Above the top door of a switchgear cabinet, a fixed front panel closes the last strip up to the roof. Take x from the frame's left side, z from the floor, and depth from the frame's front face. The frame is 1000 wide and 2200 high, and the panel should be flush with the door, 25 mm in front. The door's top edge is at z = 2126; its rubber seal lies just inside that edge and needs a surface to press on in the plane of the frame's front, between posts that end at x = 40 and 960. The frame's top rail offers 9 mm holes at x = 80 and 920, z = 2175. The door's 5 mm hinge pin, with a 7 mm head, is dropped in from above at x = 12, 15 mm in front of the frame, and hangs here. A riveted name tag, 220 x 34, sits in the middle. No other fasteners may show. Two rubber plugs, 26 x 17, sit in its underside at x = 125 and 875; the closed cabinet is IP40. We build 600 a year.

No visible fasteners means holding it from behind: M8 studs are welded to the back, at the rail's two holes. A 23 mm spacer sleeve on each fills the room between face and rail, so that the nut can't dish the face. The panel itself is a pan of 2 mm DC01, 992 x 68 mm and 25 deep, so its folded edges reach back to the frame and stiffen the long face.

The lower flange carries on as a lip, turned down 18 mm from x = 42 to 958. Its front lies in the frame's plane, and the door's seal lands on it. Two notches, 26 wide, cut the lower flange and lip at x = 125 and 875. The rubber plugs are glued into them after painting and must not be left out: an open notch leads past the door's seal into the space of the live busbars.

As drawn, the lip's ends miss IP40, which keeps out a 1 mm wire. Between lip and post a slot 2 mm wide stays open above the door's seal, and beside it the fold's relief leaves a hole of 5 x 5 in the lower flange. Both lead into the same space, and must be filled with sealant, wiped flush with the lip, once the panel is bolted on.

The hinge pin drops through 5.5 mm holes in the upper and lower flanges; its 7 mm head can't follow. These holes are drilled after folding, so that they line up. Two 3.2 mm holes, 190 apart, take the tag's rivets.

At this volume laser cutting and folding need no special tool. Powder coating follows once the studs are on.

The part in FreeCAD (millimetres):

```python
"""Header."""

import FreeCAD as App
import Part
from FreeCAD import Vector
from math import sqrt

W = 1000
H = 2200
T = 2
PAN_GAP, RELIEF = 0.4, 5  # between two flanges at the panel's corner; beside a fold that stops short
FLANGE = 40
FACE = -25
DOOR_EDGE = 4
HEADER_Z = (2132, H)
HEADER_NOTCH, HEADER_NOTCH_X = (26, 17), 125
SILL = 18
PLATE_RIVET = 3
TAG_AT = (W / 2, 2166)
TAG_RIVETS = 190
PIVOT = (12, -15)
PIN_ENTRY = 5.5


def outline(*corners):
    """A face through square corners (u, v, radius)."""
    points, ends, edges = [Vector(u, v, 0) for u, v, r in corners], [], []
    for k, here in enumerate(points):
        r = corners[k][2]
        back = (points[k - 1] - here).normalize()
        on = (points[(k + 1) % len(points)] - here).normalize()
        ends.append((here + back * r, here + (back + on) * (r * (1 - sqrt(0.5))), here + on * r))
    for k, (start, middle, end) in enumerate(ends):
        if corners[k][2]:
            edges.append(Part.Arc(start, middle, end).toShape())
        edges.append(Part.LineSegment(end, ends[(k + 1) % len(ends)][0]).toShape())
    return Part.Face(Part.Wire(edges))


def folded(path, t):
    """The section of a strip of thickness t bent square along a path; the metal lies to its left."""
    points = [Vector(u, v, 0) for u, v in path]
    ways = [(b - a).normalize() for a, b in zip(points, points[1:])]
    left, right = [], []
    for point, before, after in zip(points, ways[:1] + ways, ways + ways[-1:]):
        mitre = Vector(0, 0, 1).cross(before + after) * (1 / (1 + before.dot(after)))
        turn = round(before.cross(after).z, 6)
        for edge, sign in ((left, 1), (right, -1)):
            at = point + mitre * (t * (1 + sign) / 2)
            edge.append((at.x, at.y, 0 if not turn else t if turn * sign > 0 else 2 * t))
    return outline(*right, *left[::-1])


def on_x(x, face):
    """A face drawn in (y, z), on the plane at x, facing +x."""
    face.Placement = App.Placement(Vector(x, 0, 0), App.Rotation(Vector(1, 1, 1), 120))
    return face


def pair(u, v, half):
    return [(u - half, v), (u + half, v)]


def front_pan(u0, u1, v0, v1, depth, t):
    """A sheet at the front with its four edges folded back from it, and relieved corners."""
    bend, back = 2 * t, FACE + depth
    sides = folded([(u0, back), (u0, FACE), (u1, FACE), (u1, back)], t)
    sides.translate(Vector(0, 0, v0 + bend))
    ends = on_x(u0 + bend, folded([(back, v1), (FACE, v1), (FACE, v0), (back, v0)], t))
    parts = [ends.extrude(Vector(u1 - u0 - 2 * bend, 0, 0))]
    for u in (u0, u1 - t):
        parts.append(Part.makeBox(t, depth - bend, v1 - v0, Vector(u, FACE + bend, v0)))
    for v in (v0, v1 - t):
        parts.append(Part.makeBox(u1 - u0 - 2 * (t + PAN_GAP), depth - bend, t,
                                  Vector(u0 + t + PAN_GAP, FACE + bend, v)))
    sheet = sides.extrude(Vector(0, 0, v1 - v0 - 2 * bend))
    return sheet.multiFuse(parts).removeSplitter()


def with_sill(strip, z, left, right):
    """The flange of a header at z, turned down behind the doors' edges"""
    relief = Part.makeBox(right - left + 2 * RELIEF, RELIEF, T, Vector(left - RELIEF, -RELIEF, z))
    sill = on_x(left, folded([(-3 * T, z), (0, z), (0, z - SILL)], T))
    return strip.cut(relief).fuse(sill.extrude(Vector(right - left, 0, 0))).removeSplitter()


def header_strip(edge):
    strip = front_pan(edge, W - edge, *HEADER_Z, -FACE, T)
    return with_sill(strip, HEADER_Z[0], FLANGE + T, W - FLANGE - T)


wide, deep = HEADER_NOTCH
header = header_strip(DOOR_EDGE)

for x, z in pair(*TAG_AT, TAG_RIVETS / 2):
    header = header.cut(Part.makeCylinder((PLATE_RIVET + 0.2) / 2, T + 2, Vector(x, FACE - 1, z), Vector(0, 1, 0)))

for x, y in pair(W / 2, 0, W / 2 - HEADER_NOTCH_X):
    header = header.cut(Part.makeBox(wide, 2 * deep, 3 * T, Vector(x - wide / 2, y - deep, HEADER_Z[0] - 2 * T)))

# The hole in a flange through which a hinge pin is dropped, and which it then fills
header = header.cut(Part.makeCylinder(PIN_ENTRY / 2, H - HEADER_Z[0] + 2, Vector(*PIVOT, HEADER_Z[0] - 1)))

result = header.removeSplitter()
Part.show(result)
```
